We need the floor of a metal port shell that guides and shields a plug-in module. Measure from the port's mouth, its centreline and the board's top.

- The shell is a steel channel, open below. Its side walls run from 11.44 to 11.69 mm off the centreline; the roof's underside is at 10.05 mm.
- The walls' lower edges have notches 4.3 mm wide and 0.6 mm high, centred 7.5, 18.5, 29.5, 47 and 64 mm from the mouth. Use them to fix the floor permanently.
- The module needs 9.8 mm of clear height, slides on the floor and presses it down with up to 30 N.
- The board supports the floor from 4.8 mm inwards.
- A connector's snout begins at 68 mm; stop before it.
- Outside the walls, heat-sink wings hang 12.67 mm off the centreline, down to 2.3 mm above the board. Spring legs, 4.6 mm wide, lie against the walls at 33.1 and 62.3 mm, down to 2.5 mm above the board.

Server air, 0 to 55 °C. 200,000 a year.

The clear height leaves 0.25 mm for the floor, so it is 0.25 mm 304 stainless strip. The board carries the module's load behind the first 4.8 mm, so thin sheet is enough. At 200,000 a year it comes from a progressive die.

The plate is 67.5 mm long, 0.5 mm short of the connector's snout, and 22.78 mm wide, which leaves 0.05 mm to each wall.

Five pairs of lugs, each 4 mm wide, pass out through the notches with 0.15 mm of play at each side. They turn up against the outside of the walls, where a spot weld can reach them. The bend's inner radius equals the sheet's thickness. Its inner face has risen to 0.5 mm at the wall's outer face, so it clears the 0.6 mm notch. The lugs end 2.2 mm above the board, which keeps them under the spring legs that two pairs would otherwise meet.

The model, in FreeCAD:

```python
"""Cage floor. It ends before the connector."""

import FreeCAD as App
import Part
from FreeCAD import Vector

PORT_W = 22.88
WALL = 0.25
CAGE_W = PORT_W + 2 * WALL
LUG_X, LUG_W, LUG_H = (7.5, 18.5, 29.5, 47, 64), 4, 2.2
STOP_X = 74
CARD_SETBACK = 0.6
CARD_IN = 5.4
SNOUT_X = STOP_X - CARD_SETBACK - CARD_IN
FLOOR_L = SNOUT_X - 0.5


def rounded_block(width, z, radius):
    """Block of lug size, with its two long bottom edges rounded."""
    block = Part.makeBox(LUG_W, width, LUG_H, Vector(-LUG_W / 2, -width / 2, z))
    edges = [
        e
        for e in block.Edges
        if abs(e.CenterOfMass.z - z) < 1e-6 and abs(abs(e.CenterOfMass.y) - width / 2) < 1e-6
        and abs(e.CenterOfMass.x) < 1e-6
    ]
    return block.makeFillet(radius, edges)


floor_w = PORT_W - 0.1
floor = Part.makeBox(FLOOR_L, floor_w, WALL, Vector(0, -floor_w / 2, 0))

inside = rounded_block(CAGE_W, WALL, WALL)
lug = rounded_block(CAGE_W + 2 * WALL, 0, 2 * WALL).cut(inside)
floor = floor.multiFuse([lug.translated(Vector(x, 0, 0)) for x in LUG_X])

result = floor.removeSplitter()
Part.show(result)
```
